Eighty times a year we need the length of hygienic line from which a drain branch leaves. It joins a valve body's 104 x 2 weld port at zero to a flange's 104 x 2 weld neck at 245 mm, and a 30 mm wide pipe clip grips it at 44 mm. The branch, a 70 x 2 tube with its end already saddled to sit on a 104 mm cylinder, stands square to the line with its axis at 159 mm. Product is at 6 bar and 95 C, with steam at 130 C, and no ledge may stand at the junction.

The two weld ends settle the section, 104 x 2, and the length, 245 mm. What is left to choose is the junction.

The branch sits on the outside of the line, so the opening should match its bore and not its outside. I make it 66 mm across, through one wall only. A 70 mm hole would let the branch drop in and leave its edge standing in the flow; a smaller one would leave a lip that holds liquid in the branch's mouth.

The hole's edge is 126 mm from the body weld and 53 mm from the flange weld, so the three welds stay apart. Hoop stress in the plain wall is 0.6 x 51 / 2 = 15 MPa, which leaves ample room for the rise beside the hole.

In 316L, the tube is rolled from strip, seam-welded and honed. The opening is milled after that, so that it stays round.

CAD program (CadQuery, mm):

```python
"""Branch tube."""

import cadquery as cq

PITCH_Y = 250
FIRST_ROW = -665
ROWS = [FIRST_ROW + PITCH_Y * j for j in range(5)]
LINE_D = 104
LINE_WALL = 2
REAR_VALVE_Y = 769
BRANCH_Y = 560
UPPER_PORT = 66
FLY_100_NECK_END = 123
FLY_65_BORE = 33

REAR_TUBE_Y = ROWS[-1] + UPPER_PORT
REAR_TUBE_L = REAR_VALVE_Y - FLY_100_NECK_END - REAR_TUBE_Y

branch = (
    cq.Workplane("XZ", origin=(0, 0, BRANCH_Y - REAR_TUBE_Y))
    .circle(FLY_65_BORE)
    .extrude(-LINE_D)
)

tube = (
    cq.Workplane("XY")
    .circle(LINE_D / 2)
    .circle(LINE_D / 2 - LINE_WALL)
    .extrude(REAR_TUBE_L)
    .cut(branch)
)

result = tube
```
